Two leads leave a servo motor through its flat top, and need a sealed outlet that also takes their pull. Datum: the top face, y rearward from the outlet's front edge, x from the middle.

- Threads in the motor: M2.5, 4 deep, at x = ±13.5, y = 6 and 24.
- The wires rise through an opening 18 x 13, centred at y = 14. An earth screw at x = 5.5, y = 23.5 stands 4 high.
- Leads: 6.5 across, side by side and 10 apart, leaving to the front through rubber bushes made to suit.
- Each jacket ends in a crimped ferrule: hexagon 6.8 across flats and 4.5 long, then a flange 8.8 x 7.8 x 0.8.
- A pull of 80 N on a lead, or a twist, must not reach the wires.
- The nitrile gasket is 1.5 thick and should be squeezed by about 20 %.
- Height: 20 at most. IP65. 10,000 a year. The leads are already plugged in when the outlet is fitted.

The box has to drop over leads that are already in place, so everything that holds them opens downward. The two ports, 8.2 wide, are round above and open below, and the forks inside are open below too. That also lets the box leave its mould without slides for the forks.

Two ribs, 1.5 thick at their roots, straddle each ferrule's flange with 0.1 to 0.2 of play on each side and stop both pull and push. The front one closes on the hexagon's flats, which stops twist. A web between the ports ties them together. The 80 N is still to be tested.

I mould it in PA6-GF30 with 1.8 walls, which thin to about 1.15 between each screw's pocket and the room. It is 32 x 30 and stands 12 above the motor. Beside each screw a foot reaches 1.2 below the rim and lands on metal, so the gasket is squeezed from 1.5 to 1.2 however hard the screw is turned. The screws sit in pockets open to the sides.

The part in FreeCAD (millimetres):

```python
"""Power box. x and y are the brief's; z = 0 is the box's rim, which sits 1.2 above the motor's top face."""

import math
import FreeCAD as App
import Part
from FreeCAD import Vector

CAST_R = 1
CLEAR = {2.5: 2.9, 3: 3.4, 4: 4.5}
WALL_DRAFT = 0.6
BOX_W, BOX_L, BOX_H, BOX_TOP_W, BOX_EAVE, BOX_TAIL, BOX_EDGE = 32, 30, 10.8, 20, 5.8, 8, 0.6
BOX_WALL, BOX_CHANNEL = 1.8, 19.8
BOX_SCREW_X, BOX_SCREW_Y, BOX_POCKET, BOX_SEAT = 13.5, (6, 24), 5, 3.5
BOX_FOOT, FOOT_PLAY = (3, 5), 0.15  # each screw clamps a foot to the metal, which limits the gasket's squeeze
GASKET_SEATED = 1.2
GASKET_LAND = 2.2  # what each screw boss presses between the gasket's notch and the room
LEAD_APART = 10
LEAD_UP = 4
PORT_W = 8.2
BUSH_LIP = 1
FERRULE_AF = 6.8
FERRULE_L = 4.5
FERRULE_FLANGE = (8.8, 7.8, 0.8)
FORK_T, FORK_PLAY = 1.5, 0.1
FERRULE_AT = BOX_WALL + BUSH_LIP + FORK_PLAY


def lean(height, angle):
    return height * math.tan(math.radians(angle))


BOX_SCREWS = [(side * BOX_SCREW_X, y) for y in BOX_SCREW_Y for side in (-1, 1)]
BOX_FEET = [(math.copysign((BOX_W - BOX_FOOT[0]) / 2, x), y) for x, y in BOX_SCREWS]


def rounded(width, length, radius, centre):
    """A level rectangle's wire about centre, its corners rounded unless radius is 0."""
    signs = ((1, 1), (-1, 1), (-1, -1), (1, -1))
    if radius <= 0:
        corners = [centre + Vector(sx * width / 2, sy * length / 2, 0) for sx, sy in signs]
        return Part.makePolygon(corners + corners[:1])
    arcs = []
    for i, (sx, sy) in enumerate(signs):
        middle = centre + Vector(sx * (width / 2 - radius), sy * (length / 2 - radius), 0)
        circle = Part.Circle(middle, Vector(0, 0, 1), radius)
        arcs.append(Part.Arc(circle, i * math.pi / 2, (i + 1) * math.pi / 2).toShape())
    edges = []
    for arc, following in zip(arcs, arcs[1:] + arcs[:1]):
        edges += [arc, Part.makeLine(arc.Vertexes[-1].Point, following.Vertexes[0].Point)]
    return Part.Wire(edges)


def drafted(width, length, radius, base, rise, angle):
    """A block that narrows by angle from its base; a negative rise goes down."""
    inset = lean(abs(rise), angle)
    far = rounded(width - 2 * inset, length - 2 * inset, max(radius - inset, 0), base + Vector(0, 0, rise))
    return Part.makeLoft([rounded(width, length, radius, base), far], True, True)


def trim(shape, origin, normal):
    """Takes away what lies beyond the plane, on its normal's side."""
    beyond = Part.makeBox(200, 200, 100, Vector(-100, -100, 0))
    beyond.Placement = App.Placement(origin, App.Rotation(Vector(0, 0, 1), normal))
    return shape.cut(beyond)


POWER_PORTS = (-LEAD_APART / 2, LEAD_APART / 2)


def box_form(wall, half):
    """The box's bevelled form, wall inside its skin and no wider than twice half."""
    top, low, rise = BOX_H - wall, -1 if wall else 0, BOX_H - BOX_EAVE
    run = (BOX_W - BOX_TOP_W) / 2
    side, tail = math.hypot(1, rise / run), math.hypot(1, rise / BOX_TAIL)
    form = drafted(2 * half, BOX_L - 2 * wall, CAST_R / (2 if wall else 1), Vector(0, BOX_L / 2, low), top - low, 1)
    for origin, normal in ((Vector(BOX_W / 2, 0, BOX_EAVE - wall * side), Vector(rise, 0, run)),
                           (Vector(-BOX_W / 2, 0, BOX_EAVE - wall * side), Vector(-rise, 0, run)),
                           (Vector(0, BOX_L, BOX_EAVE - wall * tail), Vector(0, rise, BOX_TAIL))):
        form = trim(form, origin, normal)
    return form


def port(x, wide, flare=0.0):
    """A lead's way through the front wall: round above, open below."""
    left, right = Vector(x - wide / 2, -1, LEAD_UP), Vector(x + wide / 2, -1, LEAD_UP)
    sides = Part.makePolygon([left, Vector(x - wide / 2 - flare, -1, 0), Vector(x + wide / 2 + flare, -1, 0), right])
    crown = Part.Arc(right, Vector(x, -1, LEAD_UP + wide / 2), left).toShape()
    return Part.Face(Part.Wire(sides.Edges + [crown]))


def slot(x, y, z, radius):
    """A screw pocket's wire at height z, from the screw out through the side."""
    middle = x + math.copysign(BOX_POCKET / 2, x)
    low, high = middle - BOX_POCKET / 2, middle + BOX_POCKET / 2
    a, b = Vector(low, y - radius, z), Vector(high, y - radius, z)
    c, d = Vector(high, y + radius, z), Vector(low, y + radius, z)
    return Part.Wire([
        Part.makeLine(a, b),
        Part.Arc(b, Vector(high + radius, y, z), c).toShape(),
        Part.makeLine(c, d),
        Part.Arc(d, Vector(low - radius, y, z), a).toShape(),
    ])


def box_skin():
    skin = box_form(0, BOX_W / 2)
    for side in (-1, 0, 1):  # the front's upper edges are broken
        up = Vector(side * (BOX_H - BOX_EAVE), 0, (BOX_W - BOX_TOP_W) / 2)
        up.normalize()
        skin = trim(skin, Vector(side * BOX_TOP_W / 2, BOX_EDGE + lean(BOX_H, 1), BOX_H), up - Vector(0, 1, 0))
    draft = lean(BOX_H - BOX_SEAT, 0.6)
    for x, y in BOX_SCREWS:
        pocket = Part.makeLoft([slot(x, y, BOX_SEAT, (BOX_POCKET - draft) / 2),
                                slot(x, y, BOX_H, (BOX_POCKET + draft) / 2)], True, True)
        skin = skin.cut(pocket)
    return skin


def forks(ports):
    """Two ribs across the room, forked over each ferrule; between two ports a web ties them together."""
    wide, _, thick = FERRULE_FLANGE
    middle, roof = FERRULE_AT + FERRULE_L + thick / 2, BOX_H - BOX_WALL
    slit, relief = thick + 2 * FORK_PLAY, lean(roof, WALL_DRAFT)
    parts = [drafted(BOX_CHANNEL + BOX_WALL, FORK_T, 0, Vector(0, middle + side * (slit + FORK_T) / 2, roof), -roof, WALL_DRAFT)
             for side in (-1, 1)]
    if len(ports) > 1:
        parts.append(drafted(LEAD_APART - wide - FORK_PLAY, slit + FORK_T, 0, Vector(0, middle, roof), -roof, WALL_DRAFT))
    ribs = parts[0].multiFuse(parts[1:]).removeSplitter()
    half, crown = (FERRULE_AF + FORK_PLAY) / 2, LEAD_UP + (FERRULE_AF + FORK_PLAY) / math.sqrt(3)
    shoulder = crown - lean(half, 30)
    reach = slit + FORK_T
    for x in ports:
        corners = [(x - half - relief, 0), (x + half + relief, 0), (x + half, shoulder), (x, crown), (x - half, shoulder)]
        points = [Vector(px, middle - reach, pz) for px, pz in corners]
        notch = Part.Face(Part.makePolygon(points + points[:1]))
        ribs = ribs.cut(notch.extrude(Vector(0, 2 * reach, 0)))
    return ribs


ports = POWER_PORTS

boss = BOX_SCREW_Y[0] + BOX_FOOT[1] / 2 + FOOT_PLAY + GASKET_LAND

room = box_form(BOX_WALL, BOX_W / 2 - BOX_WALL)
for side in (-1, 1):  # the screw bosses stay
    for y in (0, BOX_L):
        room = room.cut(drafted(BOX_W - BOX_CHANNEL + 2 * lean(BOX_H - BOX_WALL, 0.6), 2 * boss, 2,
                                Vector(side * BOX_W / 2, y, BOX_H), -(BOX_H + 1), 0.6))
room = room.cut(forks(ports))
box = box_skin().cut(room)

feet = [Part.Face(rounded(*BOX_FOOT, CAST_R / 2, Vector(x, y, 0))).extrude(Vector(0, 0, -GASKET_SEATED)) for x, y in BOX_FEET]
box = box.multiFuse(feet).removeSplitter()
for x, y in BOX_SCREWS:
    box = box.cut(Part.makeCylinder(CLEAR[2.5] / 2, BOX_H + GASKET_SEATED + 2, Vector(x, y, -GASKET_SEATED - 1)))
for x in ports:
    box = box.cut(port(x, PORT_W, lean(LEAD_UP, 1)).extrude(Vector(0, BOX_WALL + 1.5, 0)))

result = box.removeSplitter()
Part.show(result)
```
